Brush dust from the commutator is conductive and gritty, and it must stay out of the rear ball bearing. I need a small guard on the 4 mm motor shaft between the two.

Measured rearward from the commutator's end face: the face is flat out to 8.6 mm diameter and carries live copper bars at 24 V. A metal bearing housing begins at 0.5 mm, with a 9 mm opening that is 1 mm long. A spring washer with an 8 mm bore stands still from 1.5 to 1.8 mm, where the bearing begins, and the guard must touch neither. The guard turns with the shaft at up to 4,800 rpm, both ways, and the housing stands still. Quantity is 3,000 a year.

The guard lies against live bars and close to a metal housing, so it has to insulate. I mould it in flame-retardant PBT with 30% glass.

It is a plain ring, 8.4 mm outside and 1 mm thick. Against the commutator's face it reaches 0.5 mm into the housing's 9 mm opening and leaves 0.3 mm all round. Dust has to turn through that narrow gap to reach the bearing. Behind the ring 0.5 mm stays free, so it cannot rub on the spring washer.

The bore is 4.2 mm, which lets the ring slide down the shaft and leaves room for a drop of adhesive; there is no load to carry. The rear outer edge has a 0.3 mm chamfer. The mould parts at the wide face, so the ring needs no slides.

The part in build123d (millimetres):

```python
"""Insulating ring. Keeps brush dust from the rear bearing.

Origin: on the shaft's axis, in the ring's rear face. z points forward, and the face at z = 1 lies against the commutator.
"""

from build123d import *

MOULDED_PLAY = 0.2  # room in a moulding's seat, on the diameter
LEAD = 0.3  # lead-in chamfer
SHAFT_D = 4
INSULATOR_D, INSULATOR_T = 8.4, 1


def chamfered(corners):
    """The points (r, z) of a half section from its corners (d, z) or (d, z, chamfer)."""
    points = [Vector(c[0] / 2, c[1]) for c in corners]
    out = []
    for k, (corner, p) in enumerate(zip(corners, points)):
        ways = [(points[k - 1] - p), (points[(k + 1) % len(points)] - p)]
        out += [p + way.normalized() * corner[2] for way in ways] if len(corner) > 2 else [p]
    return [(p.X, p.Y) for p in out]


def half_section(corners):
    """A turned piece's half section, in the plane XZ."""
    return Plane.XZ * Face(Wire.make_polygon(chamfered(corners)))


with BuildPart() as ring:
    revolve(half_section([(SHAFT_D + MOULDED_PLAY, 0), (INSULATOR_D, 0, LEAD), (INSULATOR_D, INSULATOR_T), (SHAFT_D + MOULDED_PLAY, INSULATOR_T)]), Axis.Z)

result = ring.part
```
